A one-way valve for KF25 vacuum lines opens for service at a screwed joint. This part is the inlet half, and it also provides the seat on which the valve shuts. Heights are from the other half's end face, positive into it.

- Other half: 50 mm across; M45 × 1.5 6H thread from 0 to 9 mm, relief to 12 mm, 42 H8 bore from 14 mm.
- A stock 38 × 2 mm O-ring, carried on this part, seals to that bore.
- Closing disc: 33 mm across, landing flat at 19 mm. Its O-ring has a mean diameter of 27.7 mm and may stray 0.3 mm sideways. Reverse load 61 N.
- Lower end: KF25 flange to ISO 2861, no more than 35 mm below the joint.
- Gas bore: at least 24 mm.
- Tightened to 25 N·m with an ordinary spanner.
- Vacuum inside, −20 to 150 °C; no gas pockets on the vacuum side.
- Yearly need: 1,000.

The seat's height above the shoulder sets how the valve closes, so shoulder, thread, O-ring groove and seat are turned in one chucking from 304 stainless bar.

The seat is simply the flat end of the spigot at 19 mm. With a 25 mm bore and a 0.1 mm edge break, the flat starts at 25.2 mm. The disc's ring sits 1.2 mm outside that edge, so 0.3 mm of stray is harmless.

The O-ring groove lies beyond the thread, which keeps the thread out of the vacuum. Its 39 mm root leaves 1.5 mm to the bore and squeezes the 2 mm cord 25%. At 2.7 mm wide it is 78% full. The spigot is 41.8 mm, so it clears the bore by 0.1 mm a side.

Four full thread turns run from 3 to 9 mm, behind a relief that lets the shoulder seat. Two flats, 30 mm apart, are milled into the conical shoulder above the 28 mm neck. The KF25 face is 23 mm below the joint.

CAD program (CadQuery, mm):

```python
"""Inlet."""

from math import radians, tan
import cadquery as cq

FLANGE_D, RIM_T, BACK_ANGLE = 40, 3, 15
RECESS_D, RECESS_H = 26.2, 2.5
PORT_D, NECK_D = 25, 28
LENGTH = 93
BARREL_D, BARREL_L, SHOULDER_ANGLE = 50, 48, 30
BLEND_R = 1.5
BACK_R = 0.8
CHAMFER, EDGE, BURR = 0.6, 0.25, 0.1
INLET_L = 23  # flange face to the seam, at the barrel's lower edge
END_L = (LENGTH - BARREL_L) / 2
BACK_H = (FLANGE_D - NECK_D) / 2 * tan(radians(BACK_ANGLE))
SHOULDER_H = (BARREL_D - NECK_D) / 2 * tan(radians(SHOULDER_ANGLE))
FLATS_AF, FLATS_Z = 30, -1.5  # for a spanner, in the inlet's shoulder; heights (_Z) are from the seam
THREAD_D, PITCH, THREAD_Z = 45, 1.5, 9  # four turns engage, as strong as the barrel's wall
RELIEF_W = 2 * PITCH
MALE_RELIEF_D = 42.8
THREAD_CHAMFER = (THREAD_D - MALE_RELIEF_D) / 2
CHAMBER_D = 42
SPIGOT_D, SPIGOT_Z = CHAMBER_D - 0.2, 19  # more play than the thread, so only the O-ring rubs the bore
THREAD_START_Z = THREAD_Z + (THREAD_D - SPIGOT_D) / 2
GLAND_D, GLAND_W, GLAND_Z = 39, 2.7, 14.5


def rims(piece, *circles):
    """The circular edges given as (diameter, height)."""
    return piece.edges("%CIRCLE").filter(
        lambda e: any(abs(2 * e.radius() - d) < 0.01 and abs(e.Center().z - z) < 0.01 for d, z in circles)
    )


def half_section(*corners):
    """Corners given as (diameter, height), as points of a sketch to revolve."""
    return [(d / 2, z) for d, z in corners]


flange_z = -INLET_L
barrel_z = flange_z + END_L
shoulder_z = barrel_z - SHOULDER_H
rim_z = flange_z + RIM_T
neck_z = rim_z + BACK_H
recess_z = flange_z + RECESS_H

inlet = (
    cq.Workplane("XZ")
    .polyline(half_section(
        # bore, and the recess that takes the centering ring
        (PORT_D, SPIGOT_Z), (PORT_D, recess_z), (RECESS_D, recess_z), (RECESS_D, flange_z),
        # KF25 flange, neck, shoulder and barrel
        (FLANGE_D, flange_z), (FLANGE_D, rim_z), (NECK_D, neck_z), (NECK_D, shoulder_z),
        (BARREL_D, barrel_z), (BARREL_D, 0),
        # relief, thread, spigot, seat and O-ring groove
        (MALE_RELIEF_D, 0), (MALE_RELIEF_D, RELIEF_W - THREAD_CHAMFER),
        (THREAD_D, RELIEF_W), (THREAD_D, THREAD_Z), (SPIGOT_D, THREAD_START_Z),
        (SPIGOT_D, GLAND_Z), (GLAND_D, GLAND_Z), (GLAND_D, GLAND_Z + GLAND_W), (SPIGOT_D, GLAND_Z + GLAND_W),
        (SPIGOT_D, SPIGOT_Z),
    ))
    .close()
    .revolve(360, (0, 0, 0), (0, 1, 0))
)

inlet = rims(inlet, (NECK_D, shoulder_z)).fillet(BLEND_R)
inlet = rims(inlet, (NECK_D, neck_z)).fillet(BACK_R)
inlet = rims(inlet, (FLANGE_D, rim_z), (BARREL_D, barrel_z)).fillet(EDGE)
inlet = rims(inlet, (FLANGE_D, flange_z)).chamfer(EDGE)
inlet = rims(inlet, (RECESS_D, flange_z), (PORT_D, recess_z), (PORT_D, SPIGOT_Z)).chamfer(BURR)
inlet = rims(inlet, (SPIGOT_D, SPIGOT_Z)).chamfer(CHAMFER)
inlet = rims(inlet, (SPIGOT_D, GLAND_Z), (SPIGOT_D, GLAND_Z + GLAND_W), (BARREL_D, 0)).chamfer(BURR)

flats_x = (FLATS_AF + BARREL_D) / 2
flats = (
    cq.Workplane("XY", origin=(0, 0, FLATS_Z))
    .pushPoints([(-flats_x, 0), (flats_x, 0)])
    .rect(BARREL_D, BARREL_D)
    .extrude(-SHOULDER_H)
)

result = inlet.cut(flats)
```
